Each cell stack in a home battery ends in two bolted terminals. This part sits under one of them, on the stack's aluminium end plate.

- Datum: terminal's axis on the plate's face; x across, height upward.
- Plate: 16 mm thick, with ports for 4.2 mm tapping screws at x = ±16.
- Live tab: 40 mm wide, 2 mm thick, underside at 15.2 mm.
- M6 flange nut under the tab: 10 mm across flats, 6 mm high, flange 14.2 x 1.2 mm. The bolt is tightened to 6 Nm from above and reaches 9.5 mm below the tab. No plastic may lie in the clamped joint.
- A cover sheet needs support beside the tab at 26.6 mm.
- At two of the four terminals the opposite pole's tab is 17 mm away and needs a barrier between. At the other two, a copper bar leaves on that side.
- Four per battery, 40,000 a year.

Nobody can hold a spanner under the tab, so the block holds the nut. Its hexagonal pocket is 10.4 mm across flats and takes 4.8 mm of the nut's hexagon. The flange rests on the boss at 14 mm and its upper face meets the tab at 15.2 mm, so the bolt clamps metal only. Below the nut, a recess leaves 2.7 mm under the bolt's tip.

At worst the full 6 Nm reaches the two screws, 32 mm apart: 6,000 / 32 = 188 N each. They pass through a foot 48 x 16 mm and 3 mm thick. Glass-filled PA6 V0 is stiff enough for that, insulates and resists fire. It is injection moulded.

A cheek 2.4 mm thick at its foot rises at one end to 26.6 mm, 0.9 mm beside the tab. It carries the cover and, at two terminals, separates the poles. The screw holes are symmetrical, so the block turns to put its cheek on either side.

The model, in build123d:

```python
"""Terminal block. Keeps a flange nut from turning under the end tab, so that no plastic lies in the bolted joint.
Its cheek carries the cover; at two of the four terminals it is turned toward the opposite pole's tab, as a barrier between plus and minus."""

from build123d import *

DOWN = (Align.CENTER, Align.CENTER, Align.MAX)
CLEAR = {3: 3.4, 4: 4.5, 5: 5.5, 6: 6.6, 8: 8.4}
FLANGE_NUT = {4: (7, 4.6, 10), 6: (10, 6, 14.2)}  # DIN 6923: across flats, height, flange
DRAFT, RIB_DRAFT, ROOT_R = 1, 0.6, 0.6
CELL_H = 204.6
POLE_H = 2.6
PLATE_T = 16
PLATE_L = 172
PLATE_Z = 20
Z_POLE = CELL_H + POLE_H
BLOCK_H, BLOCK_EAR, BLOCK_SCREW = Z_POLE - PLATE_Z - PLATE_L, 3, 16
BLOCK_W, BLOCK_BOSS, CHEEK_X, CHEEK_T = 48, (17, 14.6), 22, 2.4
SHIELD_Z = 14


def roots(part, z, way=1):
    """The edges at which ribs and bosses rise from a moulding's floor."""
    floor = max(part.faces().filter_by(Axis.Z).filter_by_position(Axis.Z, z - 0.01, z + 0.01), key=lambda face: face.area)
    rising = {edge for face in part.faces() if way * (face.center(CenterOf.BOUNDING_BOX).Z - z) > 0.5 for edge in face.edges()}
    return [edge for wire in floor.inner_wires() if all(edge in rising for edge in wire.edges()) for edge in wire.edges()]


flats, height, _ = FLANGE_NUT[6]
seat, floor = BLOCK_H - 1.2, BLOCK_H - height - 0.3
with BuildPart() as block:
    with BuildSketch():
        RectangleRounded(BLOCK_W, PLATE_T, 1.5)
        with Locations((-BLOCK_SCREW, 0), (BLOCK_SCREW, 0)):
            Circle(CLEAR[4] / 2, mode=Mode.SUBTRACT)
    extrude(amount=BLOCK_EAR)
    with BuildSketch(Plane.XY.offset(BLOCK_EAR)):
        SlotOverall(*BLOCK_BOSS)
    extrude(amount=seat - BLOCK_EAR, taper=RIB_DRAFT)
    with BuildSketch(Plane.XY.offset(BLOCK_EAR)):
        with Locations((CHEEK_X, 0)):
            RectangleRounded(CHEEK_T, BLOCK_BOSS[1], 0.8)
    extrude(amount=BLOCK_H - POLE_H + SHIELD_Z - BLOCK_EAR, taper=RIB_DRAFT)
    fillet(roots(block.part, BLOCK_EAR), ROOT_R)
    with BuildSketch(Plane.XY.offset(seat)):
        RegularPolygon(flats / 2 + 0.2, 6, major_radius=False)
    extrude(amount=floor - seat, taper=DRAFT, mode=Mode.SUBTRACT)
    with Locations((0, 0, floor)):  # room for the bolt's tip
        Cone(4.3, 4.5, floor - BLOCK_EAR, align=DOWN, mode=Mode.SUBTRACT)

result = block.part
```
